On top of a welding positioner's spindle bearing, this part holds the bearing's outer ring down and carries the seal that keeps grease in and grinding dust out. Taking the top of the 52 mm outer ring as zero, the bearing cap's face lies 2 mm higher; it is 76 mm across and has four M4 threads, 10.5 mm deep, on a 64 mm circle, the first at 45° from x. A 32 mm sleeve turns in the middle at up to 5 rpm and runs in a 32 × 45 × 6 mm lip seal, the worm can push the bearing outward with about 100 N, and a neighbour that begins at x = 27 mm leaves room under it out to 38.5 mm radius and 9.5 mm high. The yearly need is 600.

Everything that matters is concentric, so the cover is turned from 6061 bar, with seal seat and spigot on one axis. A casting would need the same turning.

A 51.95 mm spigot, 2 mm long, enters the bearing's seat and lands on the outer ring. The flange is 76 mm across, like the cap, and 7 mm thick. That holds the 6 mm seal in a 45 mm seat and leaves a 1 mm step above the spigot. The bore narrows there to 41 mm, so the seal has a ledge to be pressed against and the 32 mm sleeve still runs free.

The top ends 9 mm above the ring, 0.5 mm under the neighbour. Four 4.5 mm holes take M4 × 16 screws, which enter 9 mm of thread; their heads stand beside the neighbour, 0.9 mm clear. At 25 N each, the worm's push is nothing to them.

The part in CadQuery (millimetres):

```python
"""Seal cover. The top of the bearing's outer ring, the brief's zero, lies at z = 53 here."""

import cadquery as cq

CLEARANCE = {3: 3.4, 4: 4.5, 5: 5.5, 6: 6.6, 8: 9}
BEARING = {6205: (25, 52, 15, 33.6), 6201: (12, 32, 10, 18.4), 688: (8, 16, 5, 10.6)}  # bore, outside, width, inner ring
UPPER_BEARING_Z = 38
CAP_BOSS_D = 76
CAP_BOSS_TOP = 55
SEAL_COVER_T = 7
SEAL_COVER_PCD = 64
SPINDLE_SEAL = (32, 45, 6)
EDGE = 0.5

SEAL_TOP = CAP_BOSS_TOP + SEAL_COVER_T
SPIGOT_BOTTOM = UPPER_BEARING_Z + BEARING[6205][2]

spigot = (
    cq.Workplane("XY", origin=(0, 0, SPIGOT_BOTTOM))
    .circle((BEARING[6205][1] - 0.05) / 2)
    .extrude(CAP_BOSS_TOP - SPIGOT_BOTTOM)
    .faces("<Z").edges().chamfer(EDGE)
)

cover = (
    cq.Workplane("XY", origin=(0, 0, CAP_BOSS_TOP))
    .circle(CAP_BOSS_D / 2)
    .extrude(SEAL_COVER_T)
    .edges("%CIRCLE").chamfer(EDGE)
    .union(spigot)
)

# Seal seat and the bore below it
cover = (
    cover.faces(">Z").workplane(origin=(0, 0, SEAL_TOP))
    .cboreHole(41, SPINDLE_SEAL[1], SPINDLE_SEAL[2])
)
cover = cover.edges(cq.selectors.RadiusNthSelector(0)).chamfer(EDGE)
cover = cover.faces(">Z").edges(cq.selectors.RadiusNthSelector(0)).chamfer(EDGE)

# Cover screws
cover = (
    cover.faces(">Z").workplane(origin=(0, 0, SEAL_TOP))
    .polarArray(SEAL_COVER_PCD / 2, 45, 360, 4)
    .hole(CLEARANCE[4], SEAL_COVER_T)
)

result = cover
```
